The elbow carries a robot's forearm at a right angle to the elbow joint's axis. Datum: centre of the elbow's 116 mm rim at the joint, z along the joint's axis into the elbow.

- Joint side, 116 mm across: its output seats on a 110 mm face at z = −3, with an 88 mm spigot 3 long, a 4 mm dowel and twelve M4 screws on a 102 mm circle, engaging 8 mm. The dowel lies opposite the forearm. The joint's housing, 111 mm inside, turns round the 110 mm face and ends 0.4 mm from the elbow's rim.
- Forearm side: tube 78 mm across, axis at z = 64, starting 79 mm from the joint's axis. Its end plug has a 54 mm pilot, 5 long, a 3 mm dowel hole on a 64 mm circle, on the side away from the joint face, and four M5 threads. These start on the pilot's end 8 mm above and 12 mm below the tube's axis, 17 mm to each side, and lean 45 degrees toward the joint face.
- Seven wires, 5.8 × 3.1 mm as a bundle, pass from joint to tube.
- Load: 150 Nm about the joint's axis, which twists the elbow's mouth and bends the tube's start with about 130 Nm. With the upper arm upright and the forearm level, the robot's base joint can also bend the mouth with 150 Nm, and the tube's start sideways with about 130 Nm.
- No screw may show. Splashes, indoor use. 2,000 a year.

A hollow bend that tapers from 116 to 78 mm can't be turned, and a milling cutter reaches the inside of the bend badly. I cast it in A356 in a metal die with a sand core, then mill the two ends and paint it.

The walls follow the load and the threads. Round the joint's mouth the metal is about 16 mm thick, which leaves an 84 mm opening inside the M4 circle. Through the bend it thins to about 4.2 mm on the outer side, where the program's 4.5 mm is measured aslant, and 6 mm on the inner.

The room ends in a 10 mm wall behind the forearm's recess. This wall takes the screws, and a 20 mm hole in it passes the wires. The recess is 54 mm across and 5.3 deep, so the pilot centres while the plug's rim seats on the end face.

The four M5 holes lean with the threads. A straight key then reaches their heads through the open mouth once the joint is off, and nothing shows outside. The slanting pull also pushes sideways, which the pilot takes.

CAD program (CadQuery, mm):

```python
"""Elbow. A straight key reaches the forearm's four screws through the mouth, when the elbow joint, J3, is off."""

import math
import cadquery as cq

PITCH = {4: 0.7}
CLEARANCE = {5: 5.5}
LEAD, EDGE = 0.5, 0.3  # lead-in chamfer, broken edge
MARK_D, MARK_DEPTH, MARK_LENGTH = 1.5, 0.6, 3  # index marks at the seams, in line at the middle of each travel


class LARGE:
    d, branch_x = 116, 64
    # link face and output flange
    boss_d, boss_h, pilot_d, spigot_h = 110, 3, 88, 3
    bolt_pcd, bolts, bolt, grip, dowel, dowel_in = 102, 12, (4, 35), 8, (4, 16), 5
    bolt_angle = 180 / bolts
    pilot_depth = spigot_h + 1.5


class SMALL:
    # link face and output flange
    pilot_d, bolt_pcd, dowel, dowel_in = 54, 64, (3, 12), 4


FORE_D, ELBOW_REACH = 78, 79
ELBOW_FULLNESS, ELBOW_SEAM = 2.4, 150  # of the outer curve, where 2 is an ellipse; where each section starts
ELBOW_WALLS = [(16.5, 15.5), (6, 15), (4.5, 10), (4.5, 7), (4.5, 6), (5, 6), (8, 8)]  # outer, inner side
ELBOW_PILOT = 5
ELBOW_WALL_Z = -15.3
ELBOW_NECK_D = 20
ELBOW_SCREW, ELBOW_SCREW_LEAN, ELBOW_SCREW_ROWS, ELBOW_SCREW_Y = (5, 25), 45, (8, -12), 17
ELBOW_SCREW_SEAT = 10
ELBOW_SPOT_D = 10


def thread_depths(d, grip):
    """How deep a blind hole is tapped and drilled for a screw that goes in by grip."""
    tapped = round(grip + 1.5 * PITCH[d] + 0.1, 1)
    return tapped, round(tapped + 1.5 * PITCH[d] + 0.1, 1)


def elbow_stations(walls=None):
    """Plane and radius of each round section of the bend: z = 0 at the seam of J3, +x along the forearm."""
    radius, rise, stations = LARGE.d / 2, LARGE.branch_x, []
    for k in range(len(ELBOW_WALLS)):
        turn = math.radians(90 * k / (len(ELBOW_WALLS) - 1))
        cos, sin = round(math.cos(turn), 9), math.sin(turn)
        outer = cq.Vector(
            ELBOW_REACH - (radius + ELBOW_REACH) * cos ** (2 / ELBOW_FULLNESS),
            0,
            (rise + FORE_D / 2) * sin ** (2 / ELBOW_FULLNESS),
        )
        inner = cq.Vector(ELBOW_REACH - (ELBOW_REACH - radius) * cos, 0, (rise - FORE_D / 2) * sin)
        across = (inner - outer).normalized()
        if walls:
            outer, inner = outer + across * walls[k][0], inner - across * walls[k][1]
        plane = cq.Plane((outer + inner) * 0.5, across, across.cross(cq.Vector(0, 1, 0)))
        stations.append((plane, (inner - outer).Length / 2))
    return stations


def elbow_bend(walls=None):
    seam = cq.Location((0, 0, 0), (0, 0, 1), ELBOW_SEAM)
    sections = [
        cq.Wire.makeCircle(radius, cq.Vector(0, 0, 0), cq.Vector(0, 0, 1)).moved(cq.Location(plane) * seam)
        for plane, radius in elbow_stations(walls)
    ]
    return cq.Workplane(obj=cq.Solid.makeLoft(sections))


def forearm_section():
    """A workplane for profiles about the forearm's axis: x is the radius, y = 0 at the forearm's seam."""
    return cq.Workplane(cq.Plane((ELBOW_REACH, 0, LARGE.branch_x), (0, 0, 1), (0, 1, 0)))


def elbow_core():
    """The bend's room ends at a wall, through which the harness passes."""
    neck, rounding = ELBOW_NECK_D / 2, 3
    way = (
        forearm_section()
        .moveTo(0, ELBOW_WALL_Z - 1)
        .lineTo(neck + 4, ELBOW_WALL_Z - 1)
        .lineTo(neck + 4, ELBOW_WALL_Z)
        .lineTo(neck + rounding, ELBOW_WALL_Z)
        .tangentArcPoint((neck, ELBOW_WALL_Z + rounding), relative=False)
        .lineTo(neck, 0)
        .lineTo(0, 0)
        .close()
        .revolve(360, (0, 0, 0), (0, 1, 0))
    )
    beyond = cq.Workplane("YZ", origin=(ELBOW_REACH + ELBOW_WALL_Z, 0, 0)).rect(300, 300).extrude(50)
    return elbow_bend(ELBOW_WALLS).cut(beyond).faces(">X").edges().fillet(3).union(way)


# Bend, with the boss that enters J3
boss = cq.Workplane("XY").circle(LARGE.boss_d / 2).extrude(-LARGE.boss_h).faces("<Z").edges().chamfer(LEAD)
elbow = elbow_bend().union(boss).cut(elbow_core())

# Link face of J3: pilot, bolts, dowel and index mark
pilot = LARGE.pilot_d / 2
pilot_floor = LARGE.pilot_depth - LARGE.boss_h
elbow = elbow.cut(
    cq.Workplane("XZ")
    .polyline([
        (0, pilot_floor), (pilot, pilot_floor), (pilot, LEAD - LARGE.boss_h), (pilot + LEAD, -LARGE.boss_h),
        (pilot + LEAD, -LARGE.boss_h - 1), (0, -LARGE.boss_h - 1)])
    .close()
    .revolve(360, (0, 0, 0), (0, 1, 0))
)
link_face = cq.Workplane("XY", origin=(0, 0, -LARGE.boss_h))
bolt_d = LARGE.bolt[0]
tapped, drilled = thread_depths(bolt_d, LARGE.grip)
for d, depth in ((bolt_d, tapped), (bolt_d - PITCH[bolt_d], drilled)):
    elbow = elbow.cut(
        link_face.polarArray(LARGE.bolt_pcd / 2, LARGE.bolt_angle, 360, LARGE.bolts).circle(d / 2).extrude(depth)
    )
elbow = elbow.cut(
    link_face.center(-LARGE.bolt_pcd / 2, 0).circle(LARGE.dowel[0] / 2).extrude(LARGE.dowel_in + 1)
)
elbow = elbow.cut(
    cq.Workplane("XY", origin=(LARGE.d / 2 + MARK_D / 2 - MARK_DEPTH, 0, -1))
    .circle(MARK_D / 2)
    .extrude(MARK_LENGTH + 1)
)

# Forearm's seat: pilot and dowel
pilot, floor = SMALL.pilot_d / 2, -ELBOW_PILOT - EDGE
elbow = elbow.cut(
    forearm_section()
    .polyline([(0, floor), (pilot, floor), (pilot, -LEAD), (pilot + LEAD, 0), (pilot + LEAD, 1), (0, 1)])
    .close()
    .revolve(360, (0, 0, 0), (0, 1, 0))
)
elbow = elbow.cut(
    cq.Workplane("YZ", origin=(ELBOW_REACH, 0, LARGE.branch_x + SMALL.bolt_pcd / 2))
    .circle(SMALL.dowel[0] / 2)
    .extrude(-(SMALL.dowel_in + 1))
)

# Forearm's screws cross the end of the pilot; their heads lean toward the elbow's mouth at J3
lean = math.radians(ELBOW_SCREW_LEAN)
for row in ELBOW_SCREW_ROWS:
    screws = cq.Workplane(cq.Plane(
        (ELBOW_REACH - ELBOW_PILOT, 0, LARGE.branch_x + row), (0, 1, 0), (-math.cos(lean), 0, -math.sin(lean))))
    sides = [(ELBOW_SCREW_Y, 0), (-ELBOW_SCREW_Y, 0)]
    elbow = elbow.cut(
        screws.workplane(offset=-3)
        .pushPoints(sides)
        .circle(CLEARANCE[ELBOW_SCREW[0]] / 2)
        .extrude(ELBOW_SCREW_SEAT + 3)
    )
    elbow = elbow.cut(
        screws.workplane(offset=ELBOW_SCREW_SEAT)
        .pushPoints(sides)
        .circle(ELBOW_SPOT_D / 2)
        .extrude(ELBOW_SPOT_D + 2)
    )

result = elbow
```
